The last anchor on each digit of a pneumatic glove holds the closed end of a bellows. We need its base, which sits on the cloth and carries the bellows' end plug.

Datum: the cloth face at the anchor's middle, x toward the fingertip, z up.

- Plug: axis at z = 9.5 mm. Its 9 mm waist is 4.6 mm long, centred at x = 1.7, between 12.4 mm flanges. A 1 mm fin reaches 6 mm below the axis and must fix its angle.
- Load: 19 N toward the fingertip, 8 N back.
- Plate under the cloth: two 3 mm pins at x = -3.2, y = ±3. They are headed hot from above, with heads 5.4 mm wide and 1.5 mm high.
- Cover: 10.8 by 13.8 mm inside and 17 mm high, with a 13 mm wide opening toward the bellows. Two upward-facing ledges at z = 15.3, with inner edges at y = ±6.1, must be caught. Windows above them are centred at x = 1.7, are 4.4 mm long and span y = 3.8 to 6.7 on each side.
- 100,000 a year.

The pins must be headed from above before the plug goes in, so the seat is an open saddle. It is injection-moulded in ABS, with no slides.

The foot is 1.5 mm thick. With the heads on it, their tops are at z = 3.0 mm, 0.3 mm below the plug's flange. The pin holes are 3.2 mm.

Two arms, 4.2 mm long and 1.1 mm thick, fit between the flanges and take the thrust. At 19 N each carries 9.6 N, 8 mm above the foot, which gives about 24 MPa. ABS yields at roughly 40 MPa.

The same arms hold the cover. Their heads reach y = ±6.6 and catch the ledges by 0.5 mm. Over 13.9 mm of free height, bending in by that much strains them by only 0.4 %.

A 1.2 mm cradle supports the waist, and its slot takes the fin. Four ears on the foot stand 0.05 mm inside the cover's side walls and back them up.

The part in FreeCAD (millimetres):

```python
"""Tip seat."""

from math import radians, tan
import FreeCAD as App
import Part
from FreeCAD import Vector

ANCHOR_L = 21
TIP_L = 13
ANCHOR_W = 16
ANCHOR_H = 17
CAP_WALL = 1.1
DRAFT = 0.6
LEAN = tan(radians(DRAFT))
AXIS_H = 9.5  # the bellows' axis over the seat's underside
CUFF_L = 4.8
SPOOL_WALL = 1
FLANGE_D = 12.4
WAIST_D = 9
FLANGE_AT = CUFF_L + 0.1 + SPOOL_WALL  # from the cap's end to the waist
TIP_WAIST_L = 4.6
TIP_X = FLANGE_AT + (TIP_WAIST_L - TIP_L) / 2
FIN_T = 1
ARM_Y = 4.7
ARM_T = 1.1
ARM_PLAY = 0.2
BARB_Y = 6.6
LEDGE_Z = 15.3
FOOT_T = 1.5
EAR_PLAY = 0.05
EAR_R = 0.5
CRADLE_T = 1.2
CRADLE_W = 7
PIN_HOLE_D = 3.2
TIP_PINS = ((-3.2, -3), (-3.2, 3))


def drafted_block(size_x, size_y, height, x, z):
    wires = []
    for rise in (0, height):
        dx = size_x / 2 - rise * LEAN
        dy = size_y / 2 - rise * LEAN
        corners = [(x - dx, -dy), (x + dx, -dy), (x + dx, dy), (x - dx, dy), (x - dx, -dy)]
        wires.append(Part.makePolygon([Vector(px, py, z + rise) for px, py in corners]))
    return Part.makeLoft(wires, True, True)


def arm_block(waist, x):
    return drafted_block(waist - 2 * ARM_PLAY, ANCHOR_W, ANCHOR_H, x, 0)


def upright_edges(shape):
    return [e for e in shape.Edges if e.BoundBox.ZLength > FOOT_T / 2]


length = TIP_L
foot = (ARM_PLAY - TIP_L / 2, TIP_L / 2 - CAP_WALL - ARM_PLAY)
waist = TIP_WAIST_L
x = TIP_X
pins = TIP_PINS

inner, catch = lambda z: ARM_Y + z * LEAN, LEDGE_Z + 0.1
profile = [(ARM_Y, 0), (ARM_Y + ARM_T, 0), (inner(catch) + ARM_T, catch), (BARB_Y, catch), (BARB_Y, ANCHOR_H - 0.4), (BARB_Y - 0.3, ANCHOR_H),
           (inner(ANCHOR_H), ANCHOR_H), (ARM_Y, 0)]
outline = Part.makePolygon([Vector(-ANCHOR_L, y, z) for y, z in profile])
arm = Part.Face(outline).extrude(Vector(2 * ANCHOR_L, 0, 0)).common(arm_block(waist, x))
other_arm = arm.mirror(Vector(0, 0, 0), Vector(0, 1, 0))

# ears either side of the waist
ear_l = length - 2 * (CAP_WALL + ARM_PLAY)
ear_w = ANCHOR_W - 2 * (CAP_WALL + EAR_PLAY)
ears = Part.makeBox(ear_l, ear_w, FOOT_T, Vector(-ear_l / 2, -ear_w / 2, 0))
ears = ears.makeFillet(EAR_R, upright_edges(ears))
ears = ears.cut(Part.makeBox(waist, ANCHOR_W + 2, FOOT_T + 2, Vector(x - waist / 2, -ANCHOR_W / 2 - 1, -1)))

# the foot's corners at its +x end are buried in the ears
pad = Part.makeBox(foot[1] - foot[0], 2 * (ARM_Y + ARM_T), FOOT_T, Vector(foot[0], -ARM_Y - ARM_T, 0))
pad = pad.makeFillet(EAR_R, [e for e in upright_edges(pad) if e.CenterOfMass.x < 0])

cradle = drafted_block(CRADLE_T, CRADLE_W, AXIS_H - WAIST_D / 4 - FOOT_T, x, FOOT_T)
cradle = cradle.cut(Part.makeCylinder(WAIST_D / 2 + 0.05, 2 * CRADLE_T, Vector(x - CRADLE_T, 0, AXIS_H), Vector(1, 0, 0)))
fin_slot = FIN_T + ARM_PLAY
cradle = cradle.cut(Part.makeBox(2 * CRADLE_T, fin_slot, FLANGE_D, Vector(x - CRADLE_T, -fin_slot / 2, AXIS_H - FLANGE_D / 2)))

part = pad.multiFuse([ears, arm, other_arm, cradle]).removeSplitter()
for px, py in pins:
    part = part.cut(Part.makeCylinder(PIN_HOLE_D / 2, FOOT_T + 2, Vector(px, py, -1)))

result = part
Part.show(result)
```
